- Datum: the rear face of the two rear posts, mid-machine, at the height of the box's seat. X back, Y sideways, Z up.
- Carries a mower's electrics box, about 45 kg, standing on X 8 to 210, Y ±390.
- The box is held by eight M6 screws from above, at (130 and 190, -371 and 177), (71, -361 and 378), (137.5, 199.5 and 364.5). Drive units below bar access to the underside.
- Posts: 50 mm square, at Y ±382. Supports underneath at Y 0 and ±405, from X 9 back.
- Also ties the tops of two upright motor plates, inner faces at Y ±489.7, each against about 90 N m from the track's pull.
- The tracks start at Y ±474. Their inner face turns at 86 mm radius about X 146, Z -71.
- Reducers below reach up to Z -8.
- Outdoors, wet. 300 a year.

One sheet can do both jobs: seat the box and hold the motor plates. I use 3 mm mild steel, laser-cut and bent. The main part is 856 mm wide and 220 mm deep, with a 17 mm lip turned down along the posts and another turned up behind the box. The lips stiffen the long edges, and the rear one stays clear of the reducers.

The sheet can't run out to the motor plates at full depth, since its rear corners would hit the track where it turns. So only an ear reaches out on each side, 140 mm wide at its root and 90 mm at the plate, from X 75 to 165. Its rear corner lies about 74 mm from the turning axis, inside the track's 86.

Nobody can hold a nut under here once the drives are in, so the eight holes are 8.7 mm, for M6 clinch nuts.

The part in build123d (millimetres):

```python
"""Shelf."""

from math import acos, atan2, cos, degrees, dist, radians, sin
from build123d import *

SIDES = (-1, 1)
GA16 = 1.52
GA14 = 1.9
GA11 = 3.04
PL5 = 4.76
PL6 = 6.35
PL10 = 9.53
TUBE = 50
REAR_X = 445
SHELF_REAR = 687
SHELF_HALF = 428
SHELF_LIP = 17
EAR_X = (545, 635)
EAR_FLARE = 25
TRACK_Y = 564
CHANNEL_GAP = 120
CHANNEL_IN = TRACK_Y - CHANNEL_GAP / 2 - PL5
MOTOR_FACE_Y = CHANNEL_IN - PL10
FOAM = 3
BATTERY = (77, 181, 167)
STUD_OFFSET = 7.5  # from the end of a row of batteries in the box to the M6 screw beside it
BATTERIES_Y = [8.5 + (k - 1.5) * BATTERY[1] for k in range(4)]
BAR_X, BAR_BOLTS_Y = 541, (BATTERIES_Y[0] - BATTERY[1] / 2 - STUD_OFFSET, BATTERIES_Y[-1] + BATTERY[1] / 2 + STUD_OFFSET)
STARTER_BATTERY, STARTER_AT, STARTER_BAR_X = (87, 150, 105), (634.5, 282), 607.5
STARTER_BOLTS_Y = [STARTER_AT[1] + s * (STARTER_BATTERY[1] / 2 + STUD_OFFSET) for s in SIDES]
PLATE_SCREWS = [(x, y) for x in (600, 660) for y in (-371, 177)]
FLOOR_SCREWS = [*PLATE_SCREWS, *[(BAR_X, y) for y in BAR_BOLTS_Y], *[(STARTER_BAR_X, y) for y in STARTER_BOLTS_Y]]
BEND_R = {GA16: 2, GA14: 2, FOAM: 3.9, GA11: 3.2, PL5: 5, PL6: 8}


def polar(r, angle, centre=(0, 0)):
    return centre[0] + r * cos(radians(angle)), centre[1] + r * sin(radians(angle))


def wrapped(circles):
    """The line that a string takes anticlockwise round circles (x, y, r); r < 0 is a hollow, r = 0 a corner."""
    pairs = list(zip(circles, circles[1:] + circles[:1]))
    normals = [degrees(atan2(b[1] - a[1], b[0] - a[0]) - acos((a[2] - b[2]) / dist(a[:2], b[:2]))) for a, b in pairs]
    edges = []
    for k, (a, b) in enumerate(pairs):
        came, goes = normals[k - 1], normals[k]
        turn = (goes - came) % 360 - 360 * (a[2] < 0)
        if a[2]:
            edges.append(Edge.make_three_point_arc(*[polar(a[2], came + turn * f, a) for f in (0, 0.5, 1)]))
        edges.append(Edge.make_line(polar(a[2], goes, a), polar(b[2], goes, b)))
    return Wire(edges)


def hull(*circles):
    return Face(wrapped(list(circles)))


def outline(*corners):
    """A polygon; a corner (x, y, r) is rounded."""
    corners = list(corners)
    if sum(a[0] * b[1] - a[1] * b[0] for a, b in zip(corners, corners[1:] + corners[:1])) < 0:
        corners.reverse()
    circles = []
    for before, here, after in zip(corners[-1:] + corners, corners, corners[1:] + corners[:1]):
        r, p = here[2] if len(here) > 2 else 0, Vector(here[:2])
        u, v = (Vector(before[:2]) - p).normalized(), (Vector(after[:2]) - p).normalized()
        centre = p + (u + v) * (r / abs(u.cross(v).Z)) if r else p
        circles.append((centre.X, centre.Y, r if v.cross(u).Z > 0 else -r))
    return hull(*circles)


def folded(t, *points):
    """The section of a bent sheet: the metal lies to the left of the line through the points."""
    p, r = [Vector(q) for q in points], BEND_R[t]
    left = [Vector(-(b - a).Y, (b - a).X).normalized() for a, b in zip(p, p[1:])]
    near, far = [], []
    for q, m, n in zip(p, left[:1] + left, left + left[-1:]):
        turn, across = m.cross(n).Z, q + (m + n) * (t / (1 + m.dot(n)))
        near.append((q.X, q.Y, 0 if abs(turn) < 1e-9 else r + t * (turn > 0)))
        far.append((across.X, across.Y, 0 if abs(turn) < 1e-9 else r + t * (turn < 0)))
    return outline(*near, *far[::-1])


def discs(d, centres):
    return [Face(Wire.make_circle(d / 2, Plane((x, y, 0)))) for x, y in centres]


def pierce(faces, plane=Plane.XY, reach=1000):
    """Cuts these faces, laid on the plane, right through the piece in hand."""
    extrude([plane * face for face in faces], reach, both=True, mode=Mode.SUBTRACT)


def raised(faces, z0, z1, plane=Plane.XY, mode=Mode.ADD):
    """Extrudes these faces from z0 to z1 above the plane."""
    extrude([plane.offset(z0) * face for face in (faces if isinstance(faces, list) else [faces])], z1 - z0, dir=plane.z_dir, mode=mode)


SHELF_X = REAR_X + TUBE / 2

length, (front, rear) = SHELF_REAR - SHELF_X, (x - SHELF_X for x in EAR_X)
ears = [outline((front - EAR_FLARE, s * SHELF_HALF), (rear + EAR_FLARE, s * SHELF_HALF), (rear, s * MOTOR_FACE_Y), (front, s * MOTOR_FACE_Y)) for s in SIDES]
with BuildPart() as shelf:
    extrude(Plane.XZ * folded(GA11, (length, SHELF_LIP), (length, 0), (0, 0), (0, -SHELF_LIP)), SHELF_HALF, both=True)
    raised(ears, -GA11, 0)
    pierce(discs(8.7, [(x - SHELF_X, y) for x, y in FLOOR_SCREWS]))  # M6 clinch nuts

result = shelf.part
```
